A gas spring swings on a cross pin between two plates. Something must keep its eye in the middle, one piece on each side.

- Pin: 8 mm steel, square to both plates.
- Plates: inner faces 33 mm apart. Their pin holes have chamfered mouths, 9 mm across.
- Spring eye: flat, 10 mm thick, 16 mm across, with an 8.1 mm hole.
- Motion: the eye swings through about 55 degrees, by hand, many times a day. The spring's 200 N goes straight into the pin, and only slight side forces reach this part.
- It cannot be greased after assembly.
- Quantity: 300 a year.

Left free, the eye could slide 11.5 mm to either side and set the spring askew. A plain sleeve on each side prevents that, and since the pin takes the spring's force, plastic is strong enough. Acetal slides on steel without grease. A short tube is quickly turned and parted off from bar.

The bore is 8.2 mm, free on the pin. The outside is 12 mm, which leaves a 1.5 mm wide ring of contact round the plate's 9 mm chamfer and stays inside the eye's 16 mm.

Length follows from the gap: 33 − 10 = 23 mm for two sleeves. At 11.2 mm each they fill 22.4 mm and leave 0.6 mm of play in all, so the eye never binds, yet strays by no more than 0.6 mm. Both ends are alike, so it cannot be fitted the wrong way round.

The part in FreeCAD (millimetres):

```python
"""Eye spacer."""

import FreeCAD as App
import Part
from FreeCAD import Vector

EYE_SPACER_L = 11.2
EYE_SPACER = (8.2, 12)


def tube(inside, outside, z0, z1):
    base = Vector(0, 0, z0)
    outer = Part.makeCylinder(outside / 2, z1 - z0, base)
    return outer.cut(Part.makeCylinder(inside / 2, z1 - z0, base))


spacer = tube(*EYE_SPACER, 0, EYE_SPACER_L)

result = spacer
Part.show(result)
```
